- This horizontal arm carries a glass thermometer over a hotplate. Users slide and turn it in a clamp on the stand, then lock it.
- The clamp is 16 mm thick along the arm, with a 6.2 mm through bore. The tip of an M5 screw presses on the arm at the bore's middle, the datum for what follows.
- The thermometer must reach from 85 mm (the plate's centre) to 165 mm (its far corner).
- A spring clip holds it, with its axis 17 mm beyond the arm's end face. The clip's flat heel is 0.35 mm thick, lies against that face and has a 3.2 mm hole on the arm's axis.
- A knock of 5 N downwards at the thermometer must do no harm, even at full reach.
- 20,000 a year, none longer than 260 mm, to fit the carton.
- Steam from boiling water condenses on it, and it is wiped with 70% ethanol.

Sliding, turning and locking at any point all suit a plain round bar. The clamp's 6.2 mm bore takes 6 mm, so I cut ground 303 stainless bar to length and face both ends. The ground surface slides as it is, and the steel stands steam and ethanol.

The knock bends the arm most at the clamp's mouth, 165 - 8 = 157 mm from the thermometer: 5 x 157 / 21.2 = 37 MPa, far below what the steel bears.

One end is tapped M3 for the clip. The thread is 7 mm deep, so an M3 x 6 screw through the clip's heel draws tight before it runs out of thread. The hole is drilled 2 mm deeper for the tap's lead. Both ends have a 0.3 mm chamfer, so the arm enters the bore easily.

The arm is 184 mm long. At full reach 28 mm still stands out behind the clamp. The price comes at the plate's centre, where 116 mm lies behind the clamp's middle and takes up bench space.

CAD program (build123d, mm):

```python
"""Arm. Along z, the clip's end at the top."""

from build123d import *

CHAMFER = 0.3
ARM_D = 6
ARM_L = 184
TAP_DRILL = {3: 2.5, 4: 3.3, 5: 4.2, 6: 5}
UP, DOWN = (Align.CENTER, Align.CENTER, Align.MIN), (Align.CENTER, Align.CENTER, Align.MAX)


def bore(d, depth, thread=0):
    """A drilled hole down from z = 0, with the drill's point, tapped to the depth thread."""
    r = (TAP_DRILL[d] if thread else d) / 2
    with BuildPart(mode=Mode.PRIVATE) as hole:
        Cylinder(r, depth, align=DOWN)
        with Locations((0, 0, -depth)):
            Cone(0, r, 0.6 * r, align=DOWN)
        if thread:
            Cylinder(d / 2, thread, align=DOWN)
    return hole.part


def bar(d, length, foot=CHAMFER):
    with BuildPart(mode=Mode.PRIVATE) as rod:
        Cylinder(d / 2, length, align=UP)
        chamfer(rod.edges().sort_by(Axis.Z)[-1], CHAMFER)
        chamfer(rod.edges().sort_by(Axis.Z)[0], foot)
    return rod.part


with BuildPart() as arm:
    add(bar(ARM_D, ARM_L))
    with Locations((0, 0, ARM_L)):
        add(bore(3, 9, 7), mode=Mode.SUBTRACT)

result = arm.part
```
